- Roots a 600 mm high, freely turning handlebar in a foam deck.
- Datum: stem axis at floor level, x forward, z up. Foam: x = +75 to −445, y = ±75, top z = 40; the last 80 mm stays soft.
- Foot plug, turning: 37.75 mm across at z = 11.5, widening 0.6° a side up to z = 22.5.
- Cross pin: sweeps a 39.1 mm circle, z = 23.4 to 31.9.
- Joint cover: seat at z = 38, 73 mm across; spigot 41.1 mm across at z = 32.4, widening upward 4° a side; M5 screws at y = ±29.5 reach 11.5 mm below the seat.
- Flat closing panel below: takes this part's outline, top at z = 10.5, two pegs 9.2 mm across and 2 mm high at y = ±28.05.
- Loads at z = 599: 200 N fore and aft, 500 N up, 400 N down 159 mm off centre. The front foot holds the deck from x = −96.
- 30,000 yearly; humid air.

The push makes 116 Nm and the off-centre load 64 Nm of twist, both to be carried back to the feet. A flat strip fails in bending and an open channel in twist, so I mould a hat-shaped beam in PA6-GF30, which the panel closes to a box.

The beam rises 19 mm above a 2.5 mm brim. It is 86 mm wide at the stem and tapers toward a round tail centred 335 mm behind. At the front foot the closed section has about 50,000 mm⁴, so the push gives about 29 MPa. The crown is 3.2 mm thick and runs unbroken round the socket. A middle web and five cross ribs keep the box square.

The socket is 38.2 mm, 0.45 mm over the plug. Above it a wide round chamber clears the pin by 1 mm, and its 4° mouth centres the cover. Two holes, 6.4 mm across and 13 mm deep, take heat-set M5 inserts. The boss is cored from above and the beam from below, so walls stay even and the tool needs no slides.

The part in FreeCAD (millimetres):

```python
"""Anchor plate. The crown runs unbroken round the socket: the boss is cored from above it, the beam from below."""

from math import asin, cos, radians, sin, tan

import FreeCAD as App
import Part
from FreeCAD import Vector

DECK_W = 150
WALL, RIB, DRAFT, EDGE, CORNER_R = 3, 1.8, 0.6, 1, 0.8
INSERT_HEAD_H = 1.1
INSERT_HOLE, INSERT_HOLE_L, INSERT_SEAT_D = 6.4, 13, 8.2
STEM_D = 31.75
STEM_FOOT = 13.5
RUN_PLAY = 0.35
SOCKET_PLAY = 0.45
END_PLAY = 0.5
HUB_WALL = 4.5
SPIGOT_TAPER = 4
BEARING_R = (STEM_D + RUN_PLAY) / 2
SPIGOT_R = BEARING_R + HUB_WALL  # at the tip of the taper that centres the cover without play
PIN_D = 10
PIN_FLAT = 1.5
PIN_HOLE = 10.2
PIN_HOLE_Z = 28.5
PIN_Z = PIN_HOLE_Z - (PIN_HOLE - PIN_D) / 2  # the pin is drawn down in the stem's holes
THRUST_Z = PIN_Z + PIN_D / 2 - PIN_FLAT + END_PLAY
SOCKET_Z, JOURNAL_R = STEM_FOOT - WALL, STEM_D / 2 + WALL
SOCKET_R = JOURNAL_R + SOCKET_PLAY / 2
PLUG_H = 12
SKIN, PLATE_L, SOLE_R, SOLE_TAIL_R = 2.5, 335, 50, 18  # PLATE_L: from the stem to the centre of the round tail
PLATE_Z, BRIM_Z = SOCKET_Z - SKIN, SOCKET_Z + SKIN  # the closing panel's underside and the brim's top; the weld between panel and plate lies midway
BEAM_R, BEAM_TAIL_R, BEAM_H, BEAM_DRAFT, BEAM_CROWN, ROOT_R = 43, 11, 19, 2, 3.2, 1.5
BEAM_TOP = BRIM_Z + BEAM_H
SOCKET_RIBS, CROSS_RIBS, CROSS_RIB_X, CROSS_RIB_PITCH = 8, 5, -185, 50  # inside the box, which they keep square
BOSS_R, BOSS_TOP, BOSS_RIBS, INSERT_BOSS_D, INSERT_RIB, INSERT_CORE_D = 37, 38, 12, 13, 7.9, 9.5
CORE_Y = (SOCKET_R + BOSS_R) / 2
COVER_SCREW_Y = 29.5
HUB_R = SPIGOT_R + (BOSS_TOP - THRUST_Z) * tan(radians(SPIGOT_TAPER))

ORIGIN, X_AXIS, Z_AXIS = Vector(0, 0, 0), Vector(1, 0, 0), Vector(0, 0, 1)


def lean(height, angle=DRAFT):
    """How far a drafted wall leans over its height."""
    return height * tan(radians(angle))


def facing_down(part, z):
    """Turn a part that stands on the XY plane over, to hang from z."""
    return part.rotated(ORIGIN, X_AXIS, 180).translated(Vector(0, 0, z))


def turned(*points):
    """A section in radius and height, revolved about Z."""
    section = Part.makePolygon([Vector(r, 0, z) for r, z in points + points[:1]])
    return Part.Face(section).revolve(ORIGIN, Z_AXIS, 360)


def edges_at(part, z):
    """The edges that lie level at z."""
    return [edge for edge in part.Edges if all(abs(v.Z - z) < 1e-4 for v in edge.Vertexes)]


def root_edges(part):
    """The edges where a part rises from its flat foot."""
    brim = next(face for face in part.Faces if len(face.Wires) == 2)
    return min(brim.Wires, key=lambda wire: wire.Length).Edges


def teardrop(z, nose_r, tail_r, length):
    """A round nose about the origin and a smaller round tail toward -X, joined by straight flanks."""
    flank = asin((nose_r - tail_r) / length)
    nose_x, nose_y = -nose_r * sin(flank), nose_r * cos(flank)
    tail_x, tail_y = -length - tail_r * sin(flank), tail_r * cos(flank)
    nose_start, nose_end = Vector(nose_x, -nose_y, z), Vector(nose_x, nose_y, z)
    tail_start, tail_end = Vector(tail_x, tail_y, z), Vector(tail_x, -tail_y, z)
    outline = [
        Part.Arc(nose_start, Vector(nose_r, 0, z), nose_end),
        Part.LineSegment(nose_end, tail_start),
        Part.Arc(tail_start, Vector(-length - tail_r, 0, z), tail_end),
        Part.LineSegment(tail_end, nose_start),
    ]
    return Part.Wire([curve.toShape() for curve in outline])


def beam(height=BEAM_H, sink=0):
    """The plate's beam with its rounded crown and root, on a thin foot."""
    base = BRIM_Z - sink
    nose_r, tail_r, draft = BEAM_R - sink, BEAM_TAIL_R - sink, lean(height, BEAM_DRAFT)
    foot = Part.Face(teardrop(base - EDGE, BEAM_R + 2 * SKIN, BEAM_TAIL_R + 2 * SKIN, PLATE_L)).extrude(Vector(0, 0, EDGE))
    ridge = Part.makeLoft([
        teardrop(base, nose_r, tail_r, PLATE_L),
        teardrop(base + height, nose_r - draft, tail_r - draft, PLATE_L),
    ], True, True).fuse(foot)
    ridge = ridge.makeFillet(CORNER_R if sink else ROOT_R, root_edges(ridge))
    return ridge.makeFillet(ROOT_R + SKIN - sink, edges_at(ridge, base + height))


def boss(top):
    """The drafted boss with its rounded root, standing in the beam's crown."""
    r = BOSS_R + lean(BOSS_TOP - BEAM_TOP)
    post = turned((0, BEAM_TOP - EDGE), (r + EDGE, BEAM_TOP - EDGE), (r + EDGE, BEAM_TOP), (r, BEAM_TOP),
                  (r - lean(top - BEAM_TOP), top), (0, top))
    return post.makeFillet(CORNER_R, root_edges(post))


def rib(start, end, width, depth):
    """A rib along X that stands on the XY plane and narrows to its width."""
    tip, foot = width / 2, width / 2 + lean(depth)
    section = Part.makePolygon([
        Vector(start, -foot, 0), Vector(start, foot, 0), Vector(start, tip, depth), Vector(start, -tip, depth),
        Vector(start, -foot, 0),
    ])
    return Part.Face(section).extrude(Vector(end - start, 0, 0))


def boss_ribs(depth, count):
    """The ribs and the inserts' posts on one face of the crown. Below it, the rib toward the tail is the beam's middle web."""
    ribs = [
        rib(SOCKET_R, SOCKET_R + PLATE_L, RIB, depth).rotated(ORIGIN, Z_AXIS, i * 360 / count)
        for i in range(count)
    ]
    # a wide rib ties each post to the boss's walls
    ties = rib(SKIN - BOSS_R, BOSS_R - SKIN, INSERT_RIB, depth).rotated(ORIGIN, Z_AXIS, 90)
    posts = [
        Part.makeCone(INSERT_BOSS_D / 2 + lean(depth), INSERT_BOSS_D / 2, depth, Vector(0, y, 0))
        for y in (COVER_SCREW_Y, -COVER_SCREW_Y)
    ]
    return ties.multiFuse(ribs + posts)


ring_r, depth, chamber_z, roof = HUB_R + SKIN, BOSS_TOP - BEAM_TOP, SOCKET_Z + PLUG_H, BEAM_TOP - BEAM_CROWN

pockets = turned((ring_r + lean(depth), BEAM_TOP), (BOSS_R - SKIN - lean(depth), BEAM_TOP), (BOSS_R - SKIN, BOSS_TOP), (ring_r, BOSS_TOP))
pockets = pockets.makeFillet(CORNER_R, edges_at(pockets, BEAM_TOP))
pockets = pockets.cut(boss_ribs(depth, BOSS_RIBS).translated(Vector(0, 0, BEAM_TOP)))

cross_rib = rib(-DECK_W / 2, DECK_W / 2, RIB, roof - PLATE_Z).rotated(ORIGIN, Z_AXIS, 90)
cross_ribs = Part.makeCompound([
    cross_rib.translated(Vector(CROSS_RIB_X + (i - (CROSS_RIBS - 1) / 2) * CROSS_RIB_PITCH, 0, 0))
    for i in range(CROSS_RIBS)
])
hollow = (
    beam(roof - SOCKET_Z, SKIN)
    .cut(Part.makeCone(ring_r - lean(BEAM_TOP), ring_r, BEAM_TOP))
    .cut(facing_down(boss_ribs(roof - PLATE_Z, SOCKET_RIBS), roof))
    .cut(facing_down(cross_ribs, roof))
)

# the plug's socket and the pin's chamber, each with a lead-in
recess = turned(
    (0, SOCKET_Z), (SOCKET_R - lean(EDGE), SOCKET_Z), (SOCKET_R + lean(PLUG_H - 2 * EDGE), chamber_z - EDGE),
    (SPIGOT_R - lean(THRUST_Z - chamber_z), chamber_z), (SPIGOT_R, THRUST_Z), (HUB_R - lean(EDGE / 2, SPIGOT_TAPER), BOSS_TOP - EDGE / 2),
    (HUB_R + EDGE / 2, BOSS_TOP), (0, BOSS_TOP),
)

# coring under the inserts
core_h = BOSS_TOP - INSERT_HOLE_L - SKIN - SOCKET_Z
cores = [
    Part.makeCone(INSERT_CORE_D / 2, INSERT_CORE_D / 2 - lean(core_h), core_h, Vector(0, y, SOCKET_Z))
    for y in (CORE_Y, -CORE_Y)
]

plate = Part.Face(teardrop(SOCKET_Z, SOLE_R, SOLE_TAIL_R, PLATE_L)).extrude(Vector(0, 0, SKIN))
plate = plate.makeFillet(EDGE, edges_at(plate, BRIM_Z))
plate = plate.fuse(beam()).fuse(boss(BOSS_TOP)).cut(pockets).cut(hollow).cut(recess)
for y in (COVER_SCREW_Y, -COVER_SCREW_Y):
    plate = plate.cut(Part.makeCylinder(INSERT_HOLE / 2, INSERT_HOLE_L, Vector(0, y, BOSS_TOP - INSERT_HOLE_L)))
    plate = plate.cut(Part.makeCylinder(INSERT_SEAT_D / 2, INSERT_HEAD_H, Vector(0, y, BOSS_TOP - INSERT_HEAD_H)))
for core in cores:
    plate = plate.cut(core)

result = plate.removeSplitter()
Part.show(result)
```
